Inside each fork of a 2000 kg pallet truck, two of these plates hold the 20 mm pin of the arm that carries the load rollers, and 800 are needed a year. The fork is a downward-open channel of 6 mm sheet, 180 wide and 60 deep with 14 mm inner bend radii; from its top face and the heel's face, the pin lies 52 mm down and 750 out, the flanges start at -75 and are cut away 36 wide round the pin, and a rib from the tip is joined to the plates' inner faces from 927 to 1003 out. The arm's hub needs 136 mm between the plates, each plate takes up to 24 kN from the pin, toward the tip and upwards, the fork bends most near the heel, and lowered, with the pin 33 mm above the floor, nothing may come within 12 mm of it.

Between the flanges there are 168 mm and the hub takes 136, so each plate can be up to 16 thick. I use 15 mm S355, laser cut. The pin then presses with 24,000 / (20 x 15) = 80 MPa, and the hub keeps 1 mm at each side.

A short boss would do for the pin, but its welds would end in the middle of a bending fork. So the plate runs on along the flange, from 69 mm in front of the heel's face to 1003 beyond it. Two of them raise the section modulus at the fork's lower edge from about 11 to 27 cm³.

Its top edge stays 1 mm below the bend, and up to the pin its lower edge stays 4 mm above the flange's, which leaves a ledge for the weld. Only round the pin does it dip, to 17 mm below the bore's centre. Under load the pin never pushes down, so 7 mm of steel is enough there, and the lowered plate clears the floor by 16 mm. The bores are reamed in line after welding.

The part in OpenSCAD (millimetres):

```openscad
// Pivot plate. Carries the swing pin and the rib from the tip, and doubles the fork's flange right into the heel, so that no weld ends where the fork bends most.
//
// y runs toward the tip, with the heel's face at y = 85; z runs up from the floor, with the raised fork's top face at z = 215.

$fn = 96;

LEAD_IN = 0.5;  // chamfer on both ends of the bore
FORK_TOP = 215;
PIN_D = 20;
SWING_PIN = [835, 163];
FORK_H = 60;
FORK_T = 6;
FORK_BEND = 14;
FORK_FRONT = 10;
PIVOT_PLATE_T = 15;
NOSE_KNEE = 1092;
eps = 0.01;

function unit(v) = v / norm(v);

// The points of the arc that rounds the corner at here.
function arc(before, here, after, radius) =
    let (
        back = unit(before - here),
        ahead = unit(after - here),
        half = acos(back * ahead) / 2,
        inward = unit(back + ahead),
        centre = here + inward * radius / sin(half),
        middle = atan2(-inward[1], -inward[0]),
        sweep = sign(cross(-back, ahead)) * (180 - 2 * half),
        steps = ceil(abs(sweep) * $fn / 360)
    )
    [for (i = [0 : steps])
        let (a = middle + sweep * (i / steps - 0.5))
        centre + radius * [cos(a), sin(a)]];

// A polygon. A corner [x, y, r] is rounded.
module outline(corners) {
    n = len(corners);
    points = [for (c = corners) [c[0], c[1]]];
    polygon([for (k = [0 : n - 1])
        each len(corners[k]) > 2
            ? arc(points[(k + n - 1) % n], points[k], points[(k + 1) % n], corners[k][2])
            : [points[k]]]);
}

// A bore through a plate centred on z = 0, with a chamfer at both mouths.
module bore(diameter, thickness) {
    cylinder(d = diameter, h = thickness + 2 * eps, center = true);
    for (side = [0, 1])
        mirror([0, 0, side])
            translate([0, 0, thickness / 2 - LEAD_IN])
                cylinder(r1 = diameter / 2, r2 = diameter / 2 + LEAD_IN + eps, h = LEAD_IN + eps);
}

y = SWING_PIN[0];
z = SWING_PIN[1];
top = FORK_TOP - FORK_T - FORK_BEND - 1;
low = FORK_TOP - FORK_H + 4;
front = FORK_FRONT + 6;

rotate([90, 0, 90])
    difference() {
        linear_extrude(PIVOT_PLATE_T, center = true)
            outline([
                [front, low],
                [y - 45, low, 20],
                [y - 16, z - 17, 14],
                [y + 16, z - 17, 14],
                [y + 45, z + 4, 20],
                [NOSE_KNEE - 4, z + 4],
                [NOSE_KNEE - 4, top],
                [front, top]
            ]);
        translate(SWING_PIN)
            bore(PIN_D, PIVOT_PLATE_T);
    }
```
